A robot's column turns on its base by slightly more than a full circle, so its end stop has to tip over. Design the tipping lever.

Datum is its pivot, a level 16 mm pin that is pressed into the lever and turns in a 16.5 mm hole in a fixed upright plate 30 mm thick. The lever swings in the plane of that plate and leans 21 degrees to either side. There it rests on a polyurethane buffer 50 mm across, centred 220 mm along the lever. The buffer's face stands 30 mm from the lever's centreline.

A round dog, 50 mm thick, passes overhead with the turning column. Its lower end is 235 mm above the pivot. The column's underside is 294 mm above the pivot, and a turning flange passes 35 mm from the plate's mid-plane.

With the drive at peak, the dog pushes with 70 kN. The place is dusty and hard to reach. 300 a year.

The force passes from the dog, about 240 mm from the pivot, to the buffer at 220 mm. Leaning 21 degrees, the lever takes 70 / cos 21° = 75 kN, so the pin sees only 75 × 240 / 220 − 75 = 6.8 kN.

The buffers ask for a width of 60 mm, so I start from 60 mm square bar in 42CrMo4. Its half thickness of 30 mm clears the turning flange by 5 mm. The top corner swings at a radius of 290 mm, 4 mm under the column, and still overlaps the dog well.

A slot of 31.5 mm makes the lower part a fork astride the plate, with 0.75 mm of play at each side. The lever thus stays in line without washers. The slot ends at 190 mm, so buffer and dog both meet solid steel.

The fork's root is the weakest section. There 6.8 kN × 190 mm bends two prongs of 14.25 × 60 mm to about 76 MPa. Corners of 9 mm radius ease the stress.

CAD program (build123d, mm):

```python
"""Stop lever. The origin is the middle of the pivot: z runs along the level pin, and y up the lever."""

import math
from collections import namedtuple
from build123d import *

X = Vector(1, 0, 0)
Z = Vector(0, 0, 1)


def frame(at, z, x=None):
    """A place whose z axis points along z."""
    z = Vector(z)
    return Plane(origin=at, z_dir=z, x_dir=x or (X if abs(z.X) < 1e-9 else Z.cross(z))).location


def polar(r, angle):
    return r * math.cos(math.radians(angle)), r * math.sin(math.radians(angle))


def corners(w, h, x=0, y=0):
    return [(x + i * w / 2, y + j * h / 2) for i, j in ((-1, -1), (1, -1), (1, 1), (-1, 1))]


def outline(points):
    """A face through corners (x, y), or (x, y, radius) where they are rounded."""
    p, stops, edges = [Vector(*q[:2]) for q in points], [], []
    for k, q in enumerate(points):
        a, b = (p[k - 1] - p[k]).normalized(), (p[(k + 1) % len(p)] - p[k]).normalized()
        if len(q) > 2 and q[2]:
            half = math.acos(a.dot(b)) / 2
            back = q[2] / math.tan(half)
            stops.append([p[k] + a * back, p[k] + (a + b).normalized() * (q[2] / math.sin(half) - q[2]), p[k] + b * back])
        else:
            stops.append([p[k]])
    for here, following in zip(stops, stops[1:] + stops[:1]):
        if len(here) == 3:
            edges.append(Edge.make_three_point_arc(*here))
        if (here[-1] - following[0]).length > 1e-6:
            edges.append(Edge.make_line(here[-1], following[0]))
    return Face(Wire(edges))


def oblong(w, h, r=0, x=0, y=0):
    return outline([(*c, r) for c in corners(w, h, x, y)])


def hull(*circles):
    """The face that a band round circles (x, y, r), given anticlockwise, encloses."""
    pairs = list(zip(circles, circles[1:] + circles[:1]))
    leave = [math.degrees(math.atan2(b[1] - a[1], b[0] - a[0]) - math.acos((a[2] - b[2]) / math.dist(a[:2], b[:2]))) for a, b in pairs]
    edges = []
    for k, (a, b) in enumerate(pairs):
        span = (leave[k] - leave[k - 1]) % 360
        arc = [Vector(*a[:2]) + polar(a[2], leave[k] - span * f) for f in (1, 0.5, 0)]
        edges += [Edge.make_three_point_arc(*arc), Edge.make_line(arc[2], Vector(*b[:2]) + polar(b[2], leave[k]))]
    return Face(Wire(edges))


def half_section(points):
    """The sketch of a round piece from corners (r, z), to be revolved about Z."""
    return Plane.XZ * outline(points)


def turned(points, at=Location()):
    return at * Rot(0, 0, 200) * Solid.revolve(half_section(points), 360, Axis.Z)


def slab(sketch, z0, z1, at=Location(), low=0, high=0):
    """A sketch extruded from z0 to z1, its lower and upper edges rounded."""
    solid = Solid.extrude(Pos(0, 0, z0) * sketch, Z * (z1 - z0))
    for radius, end in ((low, 0), (high, -1)):
        if radius:
            solid = solid.fillet(radius, solid.faces().sort_by(Axis.Z)[end].edges())
    return at * solid


def cut(*solids):
    add(list(solids), mode=Mode.SUBTRACT)


Drilled = namedtuple("Drilled", "at along d depth thread full pitch flat", defaults=(0, 0, 0, False))


class Slotted(Drilled):
    """A hole drawn out 1 mm along the radius; this lever has none."""


def drill(holes):
    tools = [slab(hull((-0.5, 0, h.d / 2), (0.5, 0, h.d / 2)), -0.5, h.depth, frame(h.at, h.along, (h.at.X, h.at.Y, 0))) for h in holes if isinstance(h, Slotted)]
    for h in (h for h in holes if not isinstance(h, Slotted)):
        mouth = [(h.thread / 2, -0.5), (h.thread / 2, h.full), (h.d / 2, h.full)] if h.thread else [(h.d / 2, -0.5)]
        tip = h.depth + (0 if h.flat else 0.3 * h.d)
        tools.append(turned([(0, -0.5), *mouth, (h.d / 2, h.depth), (0, tip)], frame(h.at, h.along)))
    cut(*tools)


STOP_PLATE_T = 30
LEVER_W = 60
LEVER_Y = (-25, 288)
LEVER_CROTCH = 190
LEVER_SLOT = STOP_PLATE_T + 1.5
CROTCH_R = 9
LEVER_HOLE = Drilled(Z * LEVER_W / 2, -Z, 16, LEVER_W + 2)

with BuildPart() as lever:
    extrude(oblong(LEVER_W, LEVER_Y[1] - LEVER_Y[0], 0, 0, sum(LEVER_Y) / 2), LEVER_W / 2, both=True)
    extrude(Plane.YZ * oblong(2 * LEVER_CROTCH, LEVER_SLOT, CROTCH_R), LEVER_W, both=True, mode=Mode.SUBTRACT)
    drill([LEVER_HOLE])

result = lever.part
```
